- Receives the cross bolt that locks a bicycle stem's hinge. The rider turns only the bolt, so this part must not turn.
- Datum: its seat in a steel cap. Inward from there it passes a 9.5 mm hole in the cap, a coil spring of 9.4 mm inside diameter, and a 9.5 mm hole in a web 14.8 to 17.2 mm from the seat.
- Outward, the cap has a hexagon pocket, 13.2 mm across flats and 5.5 mm deep.
- The bolt is M6 × 1 and comes from the opposite side. Locked, its tip stops 7 mm short of the seat plane.
- Tension is 10.4 kN; tightening torque is up to 13 N m.
- Backed off five turns, the bolt must still hold by at least one diameter of thread.
- Exposed to rain and salt.
- 50,000 are needed a year.

A headed tube does the job. It is cold headed from 23MnB4 wire, trimmed to a hexagon, drilled, tapped, hardened to class 8.8 and zinc plated. The head takes about 12 mm of 9 mm wire, or 1.4 diameters, which is a short upset.

The 9 mm shank passes the spring with 0.2 mm to spare all round. With an M6 thread inside, its section is π/4 × (9² − 6²) = 35 mm², so the bolt's pull gives about 295 MPa, under half of the 640 MPa yield.

The shank is 19 mm long. The locked bolt therefore engages 12 mm, and 7 mm remains after five turns. The thread runs 14 mm deep, so the bolt tip never reaches its end.

The hexagon is 13 mm across flats, 0.2 mm under the pocket, and 5 mm high, so it sits below the cap's outer face. The hole stops short of the head, which keeps water out from that end.

CAD program (CadQuery, mm):

```python
"""Sleeve nut."""

import math

import cadquery as cq

PIVOT_THREAD, PIVOT_PITCH = 6, 1  # class 12.9, tightened to 12 to 13 N m
NUT_D, NUT_L, NUT_THREAD_L, NUT_DRILL_L = 9, 19, 14, 17
NUT_AF = 13
NUT_HEAD_D = 14.6
NUT_HEAD_H = 5
NUT_CHAMFER = 1.1


def nut_section():
    """Half section of the sleeve nut as headed; its head bears on z = 0."""
    shank, head, face = NUT_D / 2, NUT_HEAD_D / 2, NUT_HEAD_D / 2 - NUT_CHAMFER
    return [(0, -NUT_L), (shank, -NUT_L), (shank, -0.2), (shank + 0.2, 0), (face, 0), (head, NUT_CHAMFER),
            (head, NUT_HEAD_H - NUT_CHAMFER), (face, NUT_HEAD_H), (0, NUT_HEAD_H)]


hexagon = cq.Workplane("XY").polygon(6, NUT_AF / math.cos(math.pi / 6)).extrude(NUT_L, both=True)

result = (
    cq.Workplane("XZ")
    .polyline(nut_section())
    .close()
    .revolve(360, (0, 0), (0, 1))
    .intersect(hexagon)
    .faces("<Z")
    .workplane()
    .cboreHole(PIVOT_THREAD - PIVOT_PITCH, PIVOT_THREAD, NUT_THREAD_L, NUT_DRILL_L)
)
```
